Under each motor pod of a 70 g drone sits a small soft foot that takes the landing and keeps the craft from sliding on a table.

- The pod's floor is 1.0 mm thick and has a round hole of 1.22 mm. Its underside stands 2 mm above the ground.
- Inside, the motor's end cap lies 4.4 mm above the floor.
- While the foot is fitted, the motor is absent and the pod is open from above.
- One foot may carry the whole craft, 0.7 N, on touching down, and take its drop from 1 m.
- It must not drop out in use, and fitting it should take seconds and no more than 5 N.
- 400,000 are needed a year.

Silicone is soft, grips smooth tables and stays so for years, but ordinary glues don't hold it. So the foot has to lock itself in. I press it as one round piece with a neck of 1.2 mm in the hole and a barb of 1.8 mm above the floor.

A soft barb can't be pushed through a small hole, because it buckles. It can be pulled. A tail, 1.1 mm thick and 25 mm long, goes through first and is drawn from inside, wetted with soap, until the barb snaps over. At 5 N the tail sees 5 / 0.95 = 5.3 MPa, which calls for a tear-resistant grade. The length lets fingers draw it from above the pod, which is 15 mm deep: when the barb meets the hole, 25 + 0.1 - 1.0 = 24.1 mm of the tail stands above the floor, and so 9 mm above the pod. A tail of 2.5 mm could stay whole under the motor, but only 1.6 mm of it would stand above the floor, soapy and out of reach. Once the barb is in, the tail is cut off with slim snips at most 3.6 mm above the floor, which keeps it 0.8 mm under the motor.

Below the floor the foot is 2 mm across. Its shoulder carries the landing, at about 0.35 MPa under the craft's weight, so the barb is not loaded. The foot narrows toward a rounded tip on the ground. The drop is to be tested.

CAD program (CadQuery, mm):

```python
"""Foot. Its tail is put through the cup from below and pulled, soaped, until the barb is in; the shoulder takes the landing."""

import cadquery as cq

WALL = 1.0
LEAD_IN = 0.3  # chamfer on whatever is pushed into something
CUP_BOTTOM = 2
FOOT_D, FOOT_NECK_D, FOOT_BARB_D, FOOT_BARB_L = 2.0, 1.2, 1.8, 1.1
FOOT_TAIL_D, FOOT_TAIL_L = 1.1, 25  # the tail by which the barb is pulled in from above the pod; after fitting it is cut off, at most 2.5 above the barb

inside = CUP_BOTTOM + WALL
tip = inside + FOOT_BARB_L + FOOT_TAIL_L
foot = (
    cq.Workplane("XZ")
    .polyline([
        (0, 0), (0.6, 0), (FOOT_D / 2, CUP_BOTTOM - 0.6), (FOOT_D / 2, CUP_BOTTOM), (FOOT_NECK_D / 2, CUP_BOTTOM), (FOOT_NECK_D / 2, inside),
        (FOOT_BARB_D / 2, inside), (FOOT_BARB_D / 2, inside + 0.3), (FOOT_TAIL_D / 2, inside + FOOT_BARB_L),
        (FOOT_TAIL_D / 2, tip - LEAD_IN), (0.35, tip), (0, tip),
    ])
    .close()
    .revolve(360, (0, 0, 0), (0, 1, 0))
    .faces("<Z").edges().fillet(0.3)
)

result = foot
```
